- Stiffens a robot's rear axle, a 4.76 x 134 mm aluminium plate on a central pivot. Each wheel pushes up with 100 N, 252 mm from the middle.
- Datum: plate's top, centre line, and the front edges of two motor brackets.
- Brackets: edges 10 mm wide at ±165, with M5 threads 8 and 40 mm up. The motors start 2 mm behind the datum.
- Pivot block: 60 mm wide, 9 to 34 mm ahead, top 52 mm up, with M5 threads there at ±22, 16 and 27 mm ahead. Behind it, cheeks and a pin's head reach to 4 mm ahead of the datum.
- Motor leads cross the datum between 34 and 58 mm each side, about 6 mm up. The part must go on and off with them connected.
- The axle rocks 8° about an axis 34 mm up. Stay 25 mm clear of a deck 100 mm up.
- 500 a year.

Left alone, the plate bends 100 x 222³ / (3 x 69,000 x 1204) = 4.4 mm at each wheel. Depth cures that better than thickness, so this part is an angle that stands on edge across the axle.

It is laser cut from 3.04 mm 5052 and bent once, with a 4 mm inside radius. The web is 350 mm wide and fits the 4 mm between the brackets' edges and the pin's head. Four screws hold it to the motor brackets. The flange lies on the pivot block under four more. It is 240 mm wide at the bend and narrows to the block's 60 mm at the front.

Two notches, 32 mm wide and up to 10 mm above the plate, are open at the bottom, so the part drops over the connected leads. The web ends 1 mm above the plate.

At 8° its highest corner is 28 mm under the deck.

The part in OpenSCAD (millimetres):

```openscad
// Axle top. An angle that stiffens the axle: its flange lies on the pivot block, its web on both motor brackets. Origin on the axle plate, behind the web.

$fn = 96;
eps = 0.01;

WHEELBASE = 590;
MEDIUM = 3.04;
BEND_R = 4;
CLEAR = 5.5;
SIDES = [1, -1];

// Each point on the left and on the right of the centre line.
function both(points) = [for (p = points, side = SIDES) [side * p.x, p.y]];

// The four corners of a hole pattern.
function grid(across, along, centre = [0, 0]) =
    [for (k = [-1, 1], i = [-1, 1]) centre + [i * across / 2, k * along / 2]];

function arc(centre, r, from, to, steps = 24) =
    [for (i = [0:steps]) let (a = from + (to - from) * i / steps) centre + r * [cos(a), sin(a)]];

MOTOR_X = 160;
BRACKET_T = 10;
BRACKET_W = 64;
BRACKET_EDGE_SCREWS = [for (z = [8, 40]) [BRACKET_T / 2, z]];  // in both edges, so that one bracket serves both sides
PIVOT_BLOCK_Y = 524;
PIVOT_BLOCK_T = 25;
PIVOT_BLOCK_H = 52;
PIVOT_W = 60;
PIVOT_BLOCK_SCREWS = grid(44, 11, [0, PIVOT_BLOCK_T / 2]);
AXLE_TOP_Y = WHEELBASE - BRACKET_W / 2;
AXLE_WEB_W = 350;
AXLE_WEB_GAP = 1;
AXLE_FLANGE = [240, 20];  // the flange's width, and its reach at the ends
AXLE_NOTCH = [32, 10, 5];  // width, height and radius; open below, so that the top goes on and off over the leads of motor and encoder
AXLE_NOTCH_X = 44;
AXLE_WEB_HOLES = both([for (p = BRACKET_EDGE_SCREWS) [MOTOR_X + p.x, p.y]]);
AXLE_PIVOT_HOLES = [for (p = PIVOT_BLOCK_SCREWS) [p.x, PIVOT_BLOCK_Y - AXLE_TOP_Y + p.y]];

width = AXLE_FLANGE[0];
reach = AXLE_FLANGE[1];
front = PIVOT_BLOCK_Y - AXLE_TOP_Y;
bend = PIVOT_BLOCK_H - BEND_R;

// The edge of the bent sheet.
module bent_section() {
    centre = [-MEDIUM - BEND_R, bend];
    polygon(concat(
        [[0, AXLE_WEB_GAP]],
        arc(centre, BEND_R + MEDIUM, 0, 90),
        [[front, PIVOT_BLOCK_H + MEDIUM], [front, PIVOT_BLOCK_H]],
        arc(centre, BEND_R, 90, 0),
        [[-MEDIUM, AXLE_WEB_GAP]]
    ));
}

// What the flange leaves free at its right end: the slanted corner and all beyond its width.
module flange_end() {
    run = (width - PIVOT_W) / 2 / (-reach - front);
    polygon([
        [PIVOT_W / 2 - eps * run, front - eps],
        [width / 2, -reach],
        [width / 2, eps],
        [AXLE_WEB_W / 2 + eps, eps],
        [AXLE_WEB_W / 2 + eps, front - eps]
    ]);
}

module web_openings() {
    for (x = SIDES * AXLE_NOTCH_X)
        translate([x, 0])
            offset(r = AXLE_NOTCH[2])
                square([AXLE_NOTCH[0] - 2 * AXLE_NOTCH[2], 2 * (AXLE_NOTCH[1] - AXLE_NOTCH[2])], center = true);
    for (p = AXLE_WEB_HOLES)
        translate(p) circle(d = CLEAR);
}

difference() {
    rotate([90, 0, 90])
        linear_extrude(AXLE_WEB_W, center = true)
            bent_section();

    // above the web, the sheet is only as wide as the flange
    translate([0, 0, bend])
        linear_extrude(BEND_R + MEDIUM + eps) {
            flange_end();
            mirror([1, 0]) flange_end();
        }

    for (p = AXLE_PIVOT_HOLES)
        translate([p.x, p.y, PIVOT_BLOCK_H - eps])
            cylinder(d = CLEAR, h = MEDIUM + 2 * eps);

    rotate([90, 0, 0])
        translate([0, 0, -eps])
            linear_extrude(MEDIUM + 2 * eps)
                web_openings();
}
```
